This bar joins the front and rear body shells of a crop drone on its right side and carries half the seed hopper. Datum: drone centre, x forward, y outboard, heights from the ground.

- Shell faces: x = 172 and −205 at height 536, each leaning 1° so that the gap shortens upward. Each has M6 clearance holes at y 160.5, heights 502.5 and 553.5, with a 19 x 32 cable window between.
- Cross member and battery guide bear on y = 148, arm rest and fender on y = 173. M4 screws cross at x −160 and −186, heights 505 and 551. Fender: 3.5 tapping screws, x ±130, height 505.
- Two load cells stand at height 560, y 184.5: M5 screws from below at x ±35, 10 mm nut collars at x ±75.
- Two looms, 11 and 8 mm, run through it.

Rotors bend it with 125 N m, underside in tension; seed adds 172 N. Fertiliser and rain. 20,000 a year.

Everything along this bar has a constant section: a cable duct, two lines of end screws and a shelf for the load cells. That suits an extrusion, in 6063-T6, sawn at 1° to meet the leaning shells and anodised against fertiliser.

The neighbours set 25 mm of width. I make it 64 mm high with 1.5 mm walls. The middle is a 22 x 37 mm duct for both looms. Webs wall it off from the screw ports, so a screw cannot reach a cable. The ports are 5 mm as extruded and are tapped M6, 15.5 mm deep.

A 3 mm lip reaches 20 mm outboard under the load cells. Its 11.5 mm holes let the nut collars through.

The weakest section is at the M4 cross holes: 125,000 N mm x 36 mm / 252,000 mm⁴ gives about 18 MPa. Even with the holes' stress raising that is well below yield.

The model, in FreeCAD:

```python
"""Right beam. Here y points to the drone's left, so distances outboard are negative."""

import math
import FreeCAD as App
import Part
from FreeCAD import Vector

DRAFT = 1
SIDES = (1, -1)
CLEAR = {3: 3.4, 4: 4.5, 5: 5.5, 6: 6.6, 8: 8.2}
PILOT = {2.9: 2.3, 3.5: 2.8, 4.2: 3.3, 4.8: 3.9}


def tan(a):
    return math.tan(math.radians(a))


def box(u0, u1, v0, v1):
    return [(u0, v0), (u1, v0), (u1, v1), (u0, v1)]


FRAME_Z = 490  # underside of the end frames
ARM_Z = 46  # arm axes over that
FRONT_BAY, REAR_BAY = 172, 205  # walls that face the hopper bay
BEAM_Y, BEAM_Z, BEAM_LIP, BEAM_WALL = (148, 173), (496, 560), 193, 1.5
BEAM_MID, BEAM_PORTS = sum(BEAM_Y) / 2, (BEAM_Z[0] + 6.5, BEAM_Z[1] - 6.5)
CROSS_X, CROSS_Z = -160, (505, 551)
GUIDE_X = -186
FENDER_SCREWS = (-130, 130)
CELL_Y = 184.5
CELL_FIXED = 35
CELL_FREE = 75


def pad(points, along):
    """An extrusion of the polygon through points."""
    return Part.Face(Part.makePolygon(points + points[:1])).extrude(along)


def drill(at, along, d, depth):
    """A drilled or tapped hole; threads are plain, at the major diameter."""
    return Part.makeCylinder(d / 2, depth + 0.5, at - along * 0.5, along)


DOWN = Vector(0, 0, -1)


def bay_wall(bay, z):
    """The x of a bay wall's outer face at a height over the floor."""
    return bay - (z - FRAME_Z - ARM_Z) * tan(DRAFT)


def beam_section(side):
    """Outline and voids of the extrusion: a cable duct, walled off from the screws above and below it, and a lip for the load cells."""
    (y0, y1), (z0, z1), w, m, web = BEAM_Y, BEAM_Z, BEAM_WALL, BEAM_MID, 12
    outer = [(y0, z0), (y1, z0), (y1, z1 - 3), (BEAM_LIP, z1 - 3), (BEAM_LIP, z1), (y0, z1)]
    cells = [box(*across, *up) for across in ((y0 + w, m - 4.5), (m + 4.5, y1 - w)) for up in ((z0 + w, z0 + web), (z1 - web, z1 - w))]
    return [[(side * y, z) for y, z in points] for points in (outer, box(y0 + w, y1 - w, z0 + web + w, z1 - web - w), *cells)]


def beam_bores(side):
    def across(x, z, d, deep):
        return drill(Vector(x, side * BEAM_Y[1], z), Vector(0, -side, 0), d, deep)

    return [*[drill(Vector(s * bay_wall(bay, z), side * BEAM_MID, z), Vector(-s, 0, 0), 6, 15.5) for s, bay in ((1, FRONT_BAY), (-1, REAR_BAY)) for z in BEAM_PORTS],
            *[across(x, z, CLEAR[4], 26) for x in (CROSS_X, GUIDE_X) for z in CROSS_Z], *[across(x, CROSS_Z[0], PILOT[3.5], 3) for x in FENDER_SCREWS],
            *[drill(Vector(s * x, side * CELL_Y, BEAM_Z[1]), DOWN, d, 4) for s in SIDES for x, d in ((CELL_FIXED, CLEAR[5]), (CELL_FREE, 11.5))]]


side = -1

start, length = -REAR_BAY - 5, REAR_BAY + FRONT_BAY + 10
outer, *voids = [pad([Vector(start, y, z) for y, z in points], Vector(length, 0, 0)) for points in beam_section(side)]
ports = [Part.makeCylinder(2.5, length, Vector(start, side * BEAM_MID, z), Vector(1, 0, 0)) for z in BEAM_PORTS]
beam = outer.cut(voids + ports)

ends = [(-1, REAR_BAY, 480), (1, FRONT_BAY, 480), (1, FRONT_BAY, 580), (-1, REAR_BAY, 580)]
beam = beam.common(pad([Vector(s * bay_wall(bay, z), -250, z) for s, bay, z in ends], Vector(0, 500, 0)))

for bore in beam_bores(side):
    beam = beam.cut(bore)

result = beam
Part.show(result)
```
